Cover the motor room in one side of a robot's forearm and keep release emulsion out. The forearm rolls; the sizes are given with this side down.

Measure forward from the forearm's rear face and down from its long axis. The seam starts at 44 mm down and slopes away at 8°. Along the slope it has M4 threads at 48, 108, 168 and 228 mm, 51.5 mm to each side, under a 0.8 mm gasket. The front wall is at 261 mm, with a 1.4 mm foam gasket. Four screw heads stand on it, 7 mm across and 4 mm high: two 86 mm down and 47 mm to each side, one 97 mm down and 34 mm to one side, and one 100.5 mm down near the middle.

Motors and a gear case reach 99 mm down and up to 43 mm to the side. The forearm is 116 to 122 mm wide and 108 mm deep. It turns close to a fixed housing, 2 mm behind the rear face. Mechanics open the cover to change motors. Yearly quantity: 2,000.

Sealing asks for a rim that stays flat when it is screwed down again and again. That favours a casting over sheet or plastic, and 2,000 a year pay for a permanent die. The cover is A356, a trough that draws with 1 to 2° of draft.

Its sides are about 12 mm thick at the seam, where eight M4 screws pass. The bottom is about 4 mm and clears the gear case by 5 mm. A wall closes the rear; the front is open and presses on the foam. Three pockets there, 4 mm deep, clear screw heads. Two are for the outer heads. The head near the middle reaches 100.5 + 3.5 = 104 mm down, just where the bottom's inner face lies, so without a pocket a slightly thick casting would rest on it and hold the seam open. The third pocket is centred on that head, 10 mm wide with round corners, and goes down to 105 mm. That leaves 1 mm under the head and 3 mm of rim for the foam.

The rear stands 2.5 mm ahead of the forearm's own face, which leaves 4.5 mm to the fixed housing. Seam and both ends are cast with stock and faced, because the gaskets need flat metal and the rear needs a sure gap. Then the cover is drilled and painted.

The model, in CadQuery:

```python
"""Forearm motor cover. x runs forward, with the forearm's rear face at x = 187; its long axis is at y = 0, z = 0, and down is -y."""

import math
import cadquery as cq

CLEARANCE = {3: 3.4, 4: 4.5, 5: 5.5, 6: 6.6, 8: 9, 10: 11, 12: 13.5, 16: 18}
DRAFT = 2
SPANS = 16  # of each half of a lofted section
RUBBER = 0.8  # nitrile sheet, 1 as sold; it is drawn as clamped


def section(x, z0, z1, y0, y1, n, mid, slope):
    """The outline across X at x: z0 to z1 wide at height mid, y0 to y1 high; n (above, below) says how square it is. Both halves lean in from mid."""
    z, half, edges = (z0 + z1) / 2, (z1 - z0) / 2, []
    for high, power in zip((y1 - mid, y0 - mid), n):
        lean = min(slope * abs(high), 0.6 * half)
        turns = [k * math.pi / 400 for k in range(401)]
        rise = [abs(math.sin(t)) ** (2 / power) if 0 < k < 400 else 0 for k, t in enumerate(turns)]
        fine = [
            cq.Vector(x, mid + high * r, z - (half - lean * r) * math.copysign(abs(math.cos(t)) ** (2 / power), math.cos(t)))
            for t, r in zip(turns, rise)
        ]
        run = [0]
        for a, b in zip(fine, fine[1:]):
            run.append(run[-1] + (b - a).Length)
        points = [fine[0]]
        for k in range(1, SPANS):
            s = run[-1] * k / SPANS
            i = sum(r <= s for r in run) - 1
            points.append(fine[i] + (fine[i + 1] - fine[i]) * ((s - run[i]) / (run[i + 1] - run[i])))
        points.append(fine[-1])
        ways = [cq.Vector(0, way * high, lean).normalized() * (run[-1] / SPANS) for way in (1, -1)]
        edges.append(cq.Edge.makeSpline(points, tangents=ways, parameters=list(range(SPANS + 1)), scale=False))
    return cq.Wire.assembleEdges(edges)


def even(rows):
    """Rows at even steps, on curves that pass through the given ones and never overshoot them."""
    steps = [math.hypot(b[0] - a[0], max(abs(v - u) for u, v in zip(a[1:], b[1:]))) for a, b in zip(rows, rows[1:])]
    rates = [[(v - u) / h for u, v in zip(a, b)] for a, b, h in zip(rows, rows[1:], steps)]
    slopes = [
        rates[0],
        *([2 * p * q / (p + q) if p * q > 0 else 0 for p, q in zip(a, b)] for a, b in zip(rates, rates[1:])),
        rates[-1],
    ]
    out, count = [], min(max(round(sum(steps) / 15), 12), 40)
    for i in range(count):
        s, k = i * sum(steps) / (count - 1), 0
        while k < len(steps) - 1 and s > steps[k]:
            s, k = s - steps[k], k + 1
        t, h = s / steps[k], steps[k]
        out.append([
            (1 + 2 * t) * (1 - t) ** 2 * a + t * (1 - t) ** 2 * h * p + t * t * (3 - 2 * t) * b + t * t * (t - 1) * h * q
            for a, b, p, q in zip(rows[k], rows[k + 1], slopes[k], slopes[k + 1])
        ])
    return out


def body(rows, n, mid):
    """A smooth solid along X, through rows (x, -z, z, y0, y1), with draft both ways from the parting at height mid."""
    slope = math.tan(math.radians(DRAFT))
    return cq.Workplane(obj=cq.Solid.makeLoft([section(*row, n, mid, slope) for row in even(rows)]))


FINE_STOCK = 2  # on the machined faces of the smaller castings
MOTOR_WALL = 12  # plates and walls that carry a small motor
JOINT_X = 460  # forearm to wrist
FRONT_WALL_X = JOINT_X - MOTOR_WALL
ROOT_X = 187
FOREARM_PARTING = -31
FOREARM_ROWS = (
    (ROOT_X - FINE_STOCK, -61, 61, -88, FINE_STOCK),
    (215, -60, 60, -104, FINE_STOCK),
    (260, -59, 59, -108, FINE_STOCK),
    (JOINT_X + FINE_STOCK, -58, 58, -108, FINE_STOCK),
)
MOTOR_COVER_ROOM_ROWS = (
    (ROOT_X + 5, -47, 47, -87, 0),
    (217, -47, 47, -100, 0),
    (260, -47, 47, -104, 0),
    (JOINT_X, -47, 47, -104, 0),
)
SEAM_ANGLE = 8
SEAM_Y = -44  # at ROOT_X
LEAN = math.radians(SEAM_ANGLE)
SEAM = cq.Plane(  # the motor cover's joint runs slantwise
    origin=(ROOT_X, SEAM_Y, 0),
    xDir=(math.cos(LEAN), -math.sin(LEAN), 0),
    normal=(-math.sin(LEAN), -math.cos(LEAN), 0),
)
SEAM_GAP, END_GAP = RUBBER, 1.4  # the foam is 2 thick as sold; it is drawn as clamped
MOTOR_COVER_START = ROOT_X + 2.5
MOTOR_COVER_END = FRONT_WALL_X - END_GAP
SCREW_M, SCREW_GRIP = 4, 12
SCREW_ROWS = (48, 108, 168, 228)


def joint_y(x):
    """Height of the cover's joint face at x."""
    return SEAM_Y - SEAM_GAP / math.cos(LEAN) - (x - ROOT_X) * math.tan(LEAN)


def room_x(y):
    """The drafted rear wall of the motor's room at height y."""
    return ROOT_X + 7 - (y + 40) * math.tan(math.radians(DRAFT))


def motor_cover_outside():
    return (
        cq.Workplane("XY")
        .polyline([
            (MOTOR_COVER_START, -130),
            (MOTOR_COVER_END, -130),
            (MOTOR_COVER_END, joint_y(MOTOR_COVER_END)),
            (MOTOR_COVER_START, joint_y(MOTOR_COVER_START)),
        ])
        .close()
        .extrude(100, both=True)
        .intersect(body(FOREARM_ROWS, (14, 5.5), FOREARM_PARTING))
    )


def motor_cover_room():
    return (
        cq.Workplane("XY")
        .polyline([(room_x(-130), -130), (JOINT_X + 10, -130), (JOINT_X + 10, 10), (room_x(10), 10)])
        .close()
        .extrude(100, both=True)
        .intersect(body(MOTOR_COVER_ROOM_ROWS, (8, 8), FOREARM_PARTING))
    )


screw_heads = (
    cq.Workplane(SEAM)
    .workplane(offset=SCREW_GRIP)
    .pushPoints([(u, side * 54) for u in SCREW_ROWS for side in (1, -1)])
    .circle(13 / 2)
    .extrude(42)
)
screw_holes = (
    cq.Workplane(SEAM)
    .pushPoints([(u, side * 51.5) for u in SCREW_ROWS for side in (1, -1)])
    .circle(CLEARANCE[SCREW_M] / 2)
    .extrude(SCREW_GRIP)
)
side_pockets = (
    cq.Workplane("YZ", origin=(MOTOR_COVER_END, 0, 0))
    .pushPoints([(-80.25, 44.5), (-80.25, -44.5)])
    .rect(20.5, 13)
    .extrude(-4)
    .edges("|X")
    .fillet(4.1)
)
# for the screw head near the middle, at z = -1
middle_pocket = (
    cq.Workplane("YZ", origin=(MOTOR_COVER_END, 0, 0))
    .center(-100.5, -1)
    .rect(9, 10)
    .extrude(-4)
    .edges("|X")
    .fillet(4.1)
)

result = (
    motor_cover_outside()
    .cut(motor_cover_room())
    .cut(screw_heads)
    .cut(screw_holes)
    .cut(side_pockets)
    .cut(middle_pocket)
)
```
